This housing holds the steering drive above a robot's right-hand wheel; ten are needed a year. Datum: the upright steering axis and the lower face of its crossed roller bearing (60 × 90 × 13 mm). A ring 118 mm across clamps the bearing from below by eight M5 screws on a 102 mm circle. Above the bearing turns a lock nut, 80 × 11 mm. An 80 mm square gearbox stands at height 28, on four M5 screws 66 mm apart, with a 73.8 mm pilot. Its 60 mm square motor lies from 62 to 182 mm rearward, axis at height 61, plug up to 106. The robot's arm meets a flat face 60 mm inboard: M10 bolts at heights 34 and 104, 25 mm ahead and 125 behind; 8 mm dowels at height 69, 10 and 98 behind; a 25 mm cable hole at height 96, 60 behind. The wheel brings 2.9 kN upward and 290 N m of tilting. Rain and mud reach it.

Bearing, gearbox and dowels must lie true to one another, so one solid part carries them all. Ten a year do not repay a casting pattern; I mill it from 6061-T6 in three set-ups.

The block is 120 × 275 × 116 mm with a pocket open at the top, which a lid closes. The inboard wall is 16 mm thick, for the M10 threads; the outboard wall carries no bolts from the arm and is 10 mm. With the arm on one side and the motor always rearward, the part is handed.

From below, the floor is stepped: 90 mm for the bearing, 82 mm as its shoulder and as room for the nut, then 74 mm for the gearbox's pilot. The bearing sits 1 mm deep, so the clamping ring can enter its seat.

The floor is 29 mm thick under the gearbox. Under the motor it drops by 16 mm to a well with an M10 drain, so water gathers below the drive and leaves.

The part in CadQuery (millimetres):

```python
"""Right corner housing.

The origin lies on the steering axis in the block's lower face, 1 mm below the bearing's lower face; y points rearward and, in the finished part, x inboard.
BOX_Z0, BOX_Z1, POCKET_Z, WELL_Z and PIVOT_Z are heights above the ground. The left-hand part is built first, then mirrored.
"""

import cadquery as cq

BOX_W = 120
BOX_FRONT = -65
BOX_REAR = 210
BOX_Z0 = 435
BOX_Z1 = 551
BOX_R = 8
POCKET_X0, POCKET_X1, POCKET_END, POCKET_Z, POCKET_R = -44, 50, 11, 464, 15
WELL_Y, WELL_Z, DRAIN_Y = 60, 448, 175  # the pocket is deeper under the motor, and drains there
SLEW_OD = 90
SLEW_W = 13
SLEW_SHOULDER = 82
SLEW_NECK = 74
SLEW_SINK = 1
KING_NUT = (80, 11, 73)
RETAINER_PCD = 102
STEER_GEAR_PITCH = 66
PIVOT_Z = 505
SHOE_BOLT_Y, SHOE_BOLT_Z, SHOE_DOWEL_Y, SHOE_CABLE = (-25, 125), 35, (10, 98), (60, 27)
PITCH = {3: 0.5, 4: 0.7, 5: 0.8, 6: 1, 8: 1.25, 10: 1.5, 12: 1.75}

BOX_MIDDLE, BOX_L = (BOX_FRONT + BOX_REAR) / 2, BOX_REAR - BOX_FRONT
LID_SCREWS = [(x, y) for x in (-51, 52) for y in (BOX_FRONT + 8, BOX_REAR - 8)]
SHOE_BOLTS = [(y, k * SHOE_BOLT_Z) for y in SHOE_BOLT_Y for k in (1, -1)]
SHOE_DOWELS = [(y, 0) for y in SHOE_DOWEL_Y]


def block(width, depth, radius, height, at=(0, 0, 0)):
    """A block with rounded corners."""
    return (
        cq.Workplane("XY", origin=at)
        .box(width, depth, height, centered=(True, True, False))
        .edges("|Z")
        .fillet(radius)
    )


def tap(places, size, depth):
    """A blind thread; its core is drilled two pitches deeper."""
    core = round(size - PITCH[size] + 0.01, 1)
    thread = places.circle(size / 2).extrude(-depth)
    return thread.union(places.circle(core / 2).extrude(-(depth + 2 * PITCH[size])))


SLEW_SEAT = SLEW_SINK + SLEW_W
KING_NUT_ROOM = SLEW_SEAT + KING_NUT[1] + 1


def corner_housing():
    """Holds the steering bearing in its floor, and gearbox and motor in its pocket."""
    wall = BOX_W / 2 + POCKET_X0
    height = BOX_Z1 - BOX_Z0
    floor = POCKET_Z - BOX_Z0
    pocket_w, pocket_x = POCKET_X1 - POCKET_X0, (POCKET_X0 + POCKET_X1) / 2
    well = BOX_REAR - POCKET_END - WELL_Y

    body = (
        block(BOX_W, BOX_L, BOX_R, height, (0, BOX_MIDDLE, 0))
        .cut(block(pocket_w, BOX_L - 2 * POCKET_END, POCKET_R, BOX_Z1 - POCKET_Z, (pocket_x, BOX_MIDDLE, floor)))
        .cut(block(pocket_w, well, POCKET_R, POCKET_Z - WELL_Z, (pocket_x, WELL_Y + well / 2, WELL_Z - BOX_Z0)))
    )

    bearing_seat = (
        cq.Workplane("XZ")
        .polyline([
            (0, 0),
            (SLEW_OD / 2 + 0.5, 0),
            (SLEW_OD / 2, 0.5),
            (SLEW_OD / 2, SLEW_SEAT),
            (SLEW_SHOULDER / 2, SLEW_SEAT),
            (SLEW_SHOULDER / 2, KING_NUT_ROOM),
            (SLEW_NECK / 2, KING_NUT_ROOM),
            (SLEW_NECK / 2, floor),
            (0, floor),
        ])
        .close()
        .revolve(360, (0, 0, 0), (0, 1, 0))
    )
    body = body.cut(bearing_seat)

    top = cq.Workplane("XY", origin=(0, 0, height))
    underside = cq.Workplane(cq.Plane(origin=(0, 0, 0), xDir=(-1, 0, 0), normal=(0, 0, -1)))
    pocket_floor = cq.Workplane("XY", origin=(0, 0, floor))
    body = (
        body
        .cut(tap(top.pushPoints(LID_SCREWS), 4, 9))
        .cut(tap(underside.polarArray(RETAINER_PCD / 2, 22.5, 360, 8), 5, 14))
        .cut(tap(pocket_floor.rarray(STEER_GEAR_PITCH, STEER_GEAR_PITCH, 2, 2), 5, 11.5))
    )

    drain = cq.Workplane("XY").center(0, DRAIN_Y).circle(10 / 2).extrude(WELL_Z - BOX_Z0)
    side = cq.Workplane("YZ", origin=(-BOX_W / 2, 0, PIVOT_Z - BOX_Z0))
    return (
        body
        .cut(drain)
        .cut(side.pushPoints(SHOE_BOLTS).circle(10 / 2).extrude(wall))
        .cut(side.pushPoints(SHOE_DOWELS).circle(8 / 2).extrude(wall))
        .cut(side.pushPoints([SHOE_CABLE]).circle(25 / 2).extrude(wall))
    )


result = corner_housing().mirror("YZ")
```
